- Hand lever of a latch. Pressed down, it pulls a bolt up by 5.5 mm and so draws a shaker's lid onto its load. It must stay shut by itself while shaking.
- It bears on a fixed cup on the lid, 18 mm across and 7.5 mm high, with the bolt coming up through its middle.
- Datum: the cup's top. The bolt's pivot axis lies 12.5 mm above it when shut and 7 mm when open, with the lever upright. On the way it may rise 0.7 mm beyond the shut height.
- The bolt's round head is 7 mm across and 7 mm high. A 2.5 mm pin with a 4.4 mm head crosses its middle.
- Bolt pull: about 162 N. Hand force: at most 40 N.
- Room: 100 mm towards the lid's middle. Behind the pivot, a post begins at 17 mm.
- Wiped with detergent and 70% ethanol; 4 to 40 °C.
- 8,000 a year.

The lever is a cam with two flats, 12.5 and 7 mm from the pivot, and their difference is the 5.5 mm of draw. Between them a rounded corner stands about 0.5 mm higher than the shut flat. The lever must climb over it to open, so the bolt's own pull keeps it shut. The shut flat bears on the cup's top to about 7 mm in front of the pivot, so the same pull also resists going further. The heel stands 0.7 mm off the side of the cup: a hard push tips the lever about 2° more, until the heel meets the cup and the tip meets the lid, almost together.

The handle reaches 48 mm from the pivot. I expect about 33 N at 36 mm, to be tested. Up to its turned-down tip, its underside lies 18 mm above the lid, which leaves room for a finger.

Glass-filled nylon is stiff enough, and moulding gives cam, heel and handle in one piece. A slot about 7.5 mm wide takes the bolt's head. The cheeks beside it are 2.7 mm thick, or 1.9 mm where the pin's head is sunk in. There the pin presses with 162 / (2 x 1.9 x 2.5) = 17 MPa, which the nylon can carry.

A groove under the handle keeps the walls thin. The mould parts along the lever's middle, with draft to both sides, and a slide from below forms slot and groove.

The part in FreeCAD (millimetres):

```python
"""Latch lever. About its pivot. The cam rests on a flat at either end, and passes a high point between them."""

import math

import FreeCAD as App
import Part
from FreeCAD import Vector

DRAFT = 0.75
PIN_SINK = 0.8
CUP_H = 7.5
CAM_SHUT = 12.5
CAM_OPEN = 7
LEVER_W = 13
LEVER_SLOT = 7.6
PIVOT_D = 2.5
CHAMFER = 0.5


def outline(y, corners, inset=0):
    """A wire at y through (x, z) corners, anticlockwise seen from the front; a third number rounds its corner.

    The inset moves every side inwards."""
    front = Vector(0, -1, 0)
    points = [Vector(c[0], y, c[1]) for c in corners]
    count = len(points)
    sides = [(points[(i + 1) % count] - points[i]).normalize() for i in range(count)]
    stops = []
    for i, corner in enumerate(corners):
        u, v = sides[i - 1], sides[i]
        p = points[i] + front.cross(u + v) * (inset / (1 + u.dot(v)))
        if len(corner) == 3:
            convex = u.cross(v).dot(front) > 0
            r = corner[2] - inset if convex else corner[2] + inset
            half = u.getAngle(v) / 2
            t = r * math.tan(half)
            middle = p + (v - u).normalize() * (r / math.cos(half) - r)
            stops.append((p - u * t, middle, p + v * t))
        else:
            stops.append((p,))
    edges = []
    for i, stop in enumerate(stops):
        if len(stop) == 3:
            edges.append(Part.Arc(*stop).toShape())
        edges.append(Part.LineSegment(stop[-1], stops[(i + 1) % count][0]).toShape())
    return Part.Wire(edges)


def lever_hollow():
    """The slot for the draw bolt and the groove under the handle."""
    slots = []
    for corners in ([(-12, -25), (9.8, -25), (9.4, 5, 1), (-12, 5)], [(11.6, -25), (46.2, -25), (45.4, 2.9, 8), (12.1, 4)]):
        slots.append(Part.Face(outline(LEVER_SLOT, corners)).extrude(Vector(0, -2 * LEVER_SLOT, 0)))
    section = [(-LEVER_SLOT / 2 - 0.3, -25), (LEVER_SLOT / 2 + 0.3, -25), (LEVER_SLOT / 2 - 0.1, 6), (0.1 - LEVER_SLOT / 2, 6)]
    taper = Part.Face(Part.makePolygon([Vector(-60, y, z) for y, z in section + section[:1]])).extrude(Vector(120, 0, 0))
    return slots[0].fuse(slots[1]).common(taper)


heel = 1 - CAM_SHUT - CUP_H
side = [(-CAM_OPEN, 8, 1.2), (-CAM_OPEN, -7, 8), (-4.5, -CAM_SHUT, 1.5), (9.3, -CAM_SHUT), (9.4, heel), (11.8, heel), (14.5, -1.5, 1),
        (43, -1.2, 7), (44, heel + 0.5, 1.2), (48.5, heel + 0.5, 1.2), (47.8, 5, 12)]

# widest in the middle, drafted to both sides, with chamfered rims
slope = math.tan(math.radians(DRAFT))
end = LEVER_W / 2
rim = end - CHAMFER * math.cos(math.radians(DRAFT))
lever = Part.makeLoft([
    outline(-end, side, end * slope + CHAMFER),
    outline(-rim, side, rim * slope),
    outline(0, side),
    outline(rim, side, rim * slope),
    outline(end, side, end * slope + CHAMFER),
], True, True)

lever = lever.cut(lever_hollow())
lever = lever.cut(Part.makeCylinder(PIVOT_D / 2 + 0.12, 2 * LEVER_W, Vector(0, -LEVER_W, 0), Vector(0, 1, 0)))
for way in (-1, 1):  # seats for the pin's head
    lever = lever.cut(Part.makeCone(2.3, 2.4, PIN_SINK, Vector(0, way * (end - PIN_SINK), 0), Vector(0, way, 0)))

result = lever
Part.show(result)
```
